The rear end plate of a lift-out cartridge rack has three jobs: it joins the rails, stops the cartridges, and guides the rack down so that hot wells meet their heater.

In mm, z from the table's deck, y from the middle:
- 15 rail ends with M3 threads at z 74: y 0 to ±138 in steps of 23, and ±159.5.
- Cartridge flanges arrive at z 79.4 to 80.6.
- Deck slots 12.5 x 2.3 at y -130 and 100 locate the rack; a tray lies 8 below the deck's top.
- The table's sides, 2 thick, have inner faces 326.5 apart and a 2 mm radius at the deck. Each has an upright slot 2.6 wide, open at the top, from z 21 to 65; its mouth narrows from 12 wide at the top to 2.6 at z 56.4.
- The wells enter the heater 21.6 before the rack is seated.
- The heater's screws begin 1.8 in front of the plate's front face.
- Piercing foil can press 299 N on it.
- Ethanol, ultraviolet light, 300 a year.

Guiding must start before the wells reach the heater. Ears on both edges, from z 24 to z 56, enter the table's slots while the rack is still 65 - 24 = 41 mm above its seat. The mouths lead them in, and from 56.4 - 24 = 32.4 mm the slots hold them closely. The wells arrive at 21.6 mm, when the rack is already held in line.

The plate is flat, laser-cut from 2 mm stainless 304 and passivated. Nothing projects toward the heater. The ears reach y ±165.5, through the full thickness of the table's sides.

Its upper edge is at z 84, above the flanges, so it closes every lane. Fifteen 3.2 mm holes take the rails' M3 screws.

Three windows, 88 x 48 mm, leave uprights with 61 mm of width in all: 299 / (61 x 2) = 2.5 MPa.

Two tabs, 12 mm wide, drop 5 mm into the deck's slots. Their unequal distances from the middle stop the rack from seating the wrong way round. Chamfers of 4 mm clear the bends of the table.

The model, in CadQuery:

```python
"""Rack stop. Here z is from the bench, with the table's deck at DECK_Z."""

import cadquery as cq

CHAMBER = 363
RAIL_H = 16
LANE = 23
LANES = 14
LANE_Y = [(k - (LANES - 1) / 2) * LANE for k in range(LANES)]
DECK_Z = 52
TABLE_HALF = CHAMBER / 2 - RAIL_H
COMB_T = 2
COMB_HALF = 162.5
COMB_TABS = (-130, 100)
EAR_Z = (76, 108)
CAP_Z = (133, 136)
LANE_SCREW_Z = 126
LEDGE_W = 9
SIDE_WALL = (-1.5, 0.5)


def both(v):
    return -v, v


SIDE_SCREW_Y = (SIDE_WALL[0] + LEDGE_W / 2) / 2
LANE_SCREW_Y = [y + LANE / 2 for y in LANE_Y[:-1]] + [*both(LANES * LANE / 2 - SIDE_SCREW_Y)]


def comb_plane():
    return cq.Workplane("YZ", origin=(-COMB_T / 2, 0, 0))


def rounded(points, width, height, radius):
    return (
        comb_plane()
        .pushPoints(points)
        .rect(width, height)
        .extrude(COMB_T)
        .edges("|X")
        .fillet(radius)
    )


def rack_end(top):
    """What the cartridge rack's two end plates share."""
    view = (
        comb_plane()
        .center(0, (DECK_Z + top) / 2)
        .rect(2 * COMB_HALF, top - DECK_Z)
        .extrude(COMB_T)
        .edges("|X")
        .edges("<Z")
        .chamfer(4)
    )
    tabs = rounded([(y, DECK_Z) for y in COMB_TABS], 12, 10, 2)  # uneven tabs key the rack
    screws = (
        comb_plane()
        .pushPoints([(y, LANE_SCREW_Z) for y in LANE_SCREW_Y])
        .circle(1.6)
        .extrude(COMB_T)
    )
    return view.union(tabs).cut(screws)


plate = rack_end(CAP_Z[1])
ear_mid = sum(EAR_Z) / 2
ears = rounded([(0, ear_mid)], 2 * TABLE_HALF, EAR_Z[1] - EAR_Z[0], 1.5)
windows = rounded([(y, ear_mid) for y in (-104, 0, 104)], 88, 48, 8)

result = plate.union(ears).cut(windows)
```
